A motor's power lead leaves through a plastic outlet that is screwed down over it from above. Your part seals the lead there to IP67.

The datum is the outlet's front face, with heights from its underside. The lead's round sheath is 9 mm thick, its axis 6 mm up. The front wall is 2 mm thick. Its opening has a round top of 5.3 mm radius about the lead and straight sides, and is open at the bottom. Behind the wall is a chamber 2.6 mm long, 16 mm wide and 13.5 mm high.

Below lies a flat rubber gasket, flush with the underside, which must be sealed against too. A separate clamp takes any pull on the lead, but the part must not creep out forward.

The metal below reaches about 100 °C. One a motor, 30,000 a year.

Three surfaces have to be sealed at once: the sheath, the wall's opening and the gasket. One solid piece of FKM does it, as it stays elastic at 100 °C. It is compression moulded.

The outside follows the opening, with a round top of 5.5 mm radius and nearly straight sides. The hole is 8.6 mm. Between sheath and wall there is 0.8 mm of room for 1.2 mm of rubber, so it is squeezed by a third. The flat foot stands 0.3 mm below the outlet's underside and is pressed into the gasket as the outlet is screwed down.

Behind the wall the radius grows to 5.8 mm. This collar overlaps the opening by 0.5 mm, so the bush cannot creep out. It is 2.2 mm long in a chamber of 2.6 mm, and the front stays 0.3 mm inside the wall's face, which leaves the squeezed rubber somewhere to go.

The part in FreeCAD (millimetres):

```python
"""Power bush. z = 0 at the outlet's front face and runs inward along the lead; y is up, from the outlet's underside."""

import FreeCAD as App
import Part
from FreeCAD import Vector

SQUEEZE = 0.2


class POWER:
    wall = 2
    cable = 9
    cable_h = 6


OUTLET_GASKET_T = 1.5
BEAD_H = OUTLET_GASKET_T * SQUEEZE
BUSH_LIP = 1
BUSH_COLLAR = 1.3
BUSH_L = 2.6
BUSH_SQUEEZE = 0.2


def arch(radius, centre, z=0, below=0):
    """A round top on straight sides."""
    left = Vector(-radius, centre, z)
    right = Vector(radius, centre, z)
    sides = Part.makePolygon([left, Vector(-radius - 0.1, -below, z), Vector(radius + 0.1, -below, z), right])
    top = Part.Arc(right, Vector(0, centre + radius, z), left).toShape()
    return Part.Face(Part.Wire(sides.Edges + [top]))


o = POWER

lip = arch(o.cable / 2 + BUSH_LIP, o.cable_h, 0.3, BEAD_H).extrude(Vector(0, 0, o.wall - 0.1))
collar = arch(o.cable / 2 + BUSH_COLLAR, o.cable_h, o.wall + 0.2, BEAD_H).extrude(Vector(0, 0, BUSH_L - 0.4))
hole = Part.makeCylinder(o.cable / 2 - BUSH_SQUEEZE, o.wall + BUSH_L + 2, Vector(0, o.cable_h, -1))

result = lip.fuse(collar).cut(hole).removeSplitter()
Part.show(result)
```
